The lift of a field robot's seeder has three links of steel tube. This part makes the pivot eye at each end of a link.

- Link tube: 40 mm wide along the pivot axis, 3 mm wall. The slimmest is 40 mm high. The eye passes through both side walls.
- Inside goes a bronze bush, 16 mm bore, 18 mm outside, 40 mm long, which must stay put.
- The link's end sits in a fork at least 48 mm wide inside and swings through about 40 degrees.
- Load: 6 kN along the link, doubled by bumps.
- Mud and rain; the bushes are replaced in service.
- 300 a year.

A bush can't be held by two 3 mm tube walls, so a thick sleeve crosses the tube and is welded to both.

Length follows from the fork: 47 mm leaves 1 mm of play in 48. It also stands 3.5 mm out of the tube on each side, room for a fillet weld all round.

The outside is 24.9 mm, to slip into 25 mm holes drilled through the link. In a tube 40 mm high that leaves 7.5 mm of side wall above and below. At 12 kN the two walls bear with 12,000 / (2 x 3 x 25) = 80 MPa, before the welds help.

The bore is turned to 17.7 mm, and reamed to 17.97 mm once the sleeve is welded in. That is 0.03 under the bush, for a press fit. The bush ends 3.5 mm inside each end. Turning gives bore, outside and broken edges on one lathe, and S235 welds readily to the tube.

A bore turned straight to 17.97 mm wouldn't surely hold the bush: the heat of welding can pull the 3.5 mm wall out of true by more than the 0.03 mm of grip. The 0.27 mm left in the bore lets the reamer make it round and to size afterwards.

The model, in FreeCAD:

```python
"""Link sleeve."""

import FreeCAD as App
import Part
from FreeCAD import Vector

SEAT_GRIP = 0.03
SLEEVE_D = 25
SLEEVE_L = 47
SLEEVE_BORE = 18
REAMING = 0.27  # left in the bore, which is reamed once the sleeve is welded in
EDGE = 0.5

outside = Part.makeCylinder((SLEEVE_D - 0.1) / 2, SLEEVE_L)
inside = Part.makeCylinder((SLEEVE_BORE - SEAT_GRIP - REAMING) / 2, SLEEVE_L + 2, Vector(0, 0, -1))
sleeve = outside.cut(inside)

# Both ends are broken, outside and in the bore
rims = [e for e in sleeve.Edges if isinstance(e.Curve, Part.Circle)]
result = sleeve.makeChamfer(EDGE, rims)
Part.show(result)
```
